Design the live conductor for a 400 A vertical busway section; we use 6,000 a year. It is 520 mm long and hangs in a dry housing. z runs up from its lower end.

Each end goes into a joint pack that presses plates on both faces over the last 50 mm. The pack takes a 40 x 5 mm blade without holes.

Three pairs of insulating combs hold it by its edges, centred at z = 130, 260 and 390. The lowest pair must carry its weight: those combs are 12 mm thick, and their slots leave 35 mm across the bar's width. The upper two only guide it, with a 0.7 mm sleeve over the bar, and must let it grow.

A fault brings 15 kA for 1 s, and a peak side load of 7.2 N/mm. The housing has to stay cool, so losses count.

Drawn copper bar of 40 × 5 mm already has the blade's section, so the part is cropped from stock and finished in small press dies. Copper keeps the loss down: 2 A/mm² at 400 A.

The bar stands on the lowest combs by two square notches, 3 mm deep, which overlap each comb by nearly 2.5 mm. They are 12.3 mm high for a 12 mm comb, so the end float is 0.3 mm. Elsewhere the edges are plain and free to slide.

The notches set the weakest section, 34 × 5 mm. It carries 2.35 A/mm². With 130 mm between supports, the fault load bends it to at most 7.2 × 130² / 8 / 142 = 107 MPa, so the copper is hard-drawn R300.

Both faces of each blade have 90 coined dimples. Coining raises a slight rim round each, so the plates bear on many small spots. The ends have 1 mm lead-ins for the joint pack. The whole bar is tinned.

The model, in FreeCAD:

```python
"""Busbar. 40 x 5 hard-drawn bar, R300 to EN 13601; its unpierced blades go into the maker's one-bolt joint pack."""

import FreeCAD as App
import Part
from FreeCAD import Vector

FOOT_Z = 40  # the housing's foot; FOOT_Z, BAR_Z and ANCHOR_COMB_Z count from 10 mm below the bar, the model from the bar's lower end
PROFILE_LENGTH = 460
BAR_WIDTH = 40
BAR_THICK = 5
BAR_EDGE = 1
BAR_PROUD = 30
BAR_Z, BAR_LENGTH = FOOT_Z - BAR_PROUD, PROFILE_LENGTH + 2 * BAR_PROUD
LEAD_IN = 1
DIMPLE_D, DIMPLE_DEPTH, DIMPLE_PITCH, DIMPLE_COUNT, DIMPLE_CENTRE = 2.1, 0.6, (4.2, 4.6), (9, 10), 24.5
ANCHOR_COMB_Z = 140
COMB_THICK = 12
NOTCH_DEPTH, NOTCH_LENGTH, NOTCH_RADIUS = 3, COMB_THICK + 0.3, 0.5
NOTCH_TOP = ANCHOR_COMB_Z + COMB_THICK / 2 - BAR_Z

bar = Part.makeBox(BAR_WIDTH, BAR_THICK, BAR_LENGTH, Vector(-BAR_WIDTH / 2, -BAR_THICK / 2, 0))
bar = bar.makeFillet(BAR_EDGE, [e for e in bar.Edges if abs(e.Length - BAR_LENGTH) < 1e-6])

# the bar stands on the anchor combs by these notches
for side in (-1, 1):
    notch = Part.makeBox(2 * NOTCH_DEPTH, 2 * BAR_THICK, NOTCH_LENGTH,
                         Vector(side * BAR_WIDTH / 2 - NOTCH_DEPTH, -BAR_THICK, NOTCH_TOP - NOTCH_LENGTH))
    notch = notch.makeFillet(NOTCH_RADIUS, [e for e in notch.Edges if e.BoundBox.YLength > BAR_THICK])
    bar = bar.cut(notch)

for y in (-BAR_THICK / 2, BAR_THICK / 2):
    for z in (0, BAR_LENGTH):
        corners = [Vector(-BAR_WIDTH, y + dy, z + dz)
                   for dy, dz in ((LEAD_IN, 0), (0, LEAD_IN), (-LEAD_IN, 0), (0, -LEAD_IN), (LEAD_IN, 0))]
        bar = bar.cut(Part.Face(Part.makePolygon(corners)).extrude(Vector(2 * BAR_WIDTH, 0, 0)))

blades = [(side, z) for side in (-1, 1) for z in (DIMPLE_CENTRE, BAR_LENGTH - DIMPLE_CENTRE)]
dimples = []  # coined dimples
for side, z in blades:
    for i in range(DIMPLE_COUNT[0]):
        for j in range(DIMPLE_COUNT[1]):
            centre = Vector((i - (DIMPLE_COUNT[0] - 1) / 2) * DIMPLE_PITCH[0],
                            side * BAR_THICK / 2,
                            z + (j - (DIMPLE_COUNT[1] - 1) / 2) * DIMPLE_PITCH[1])
            dimples.append(Part.makeCone(DIMPLE_D / 2, 0, DIMPLE_DEPTH, centre, Vector(0, -side, 0)))
bar = bar.cut(Part.makeCompound(dimples))

result = bar
Part.show(result)
```
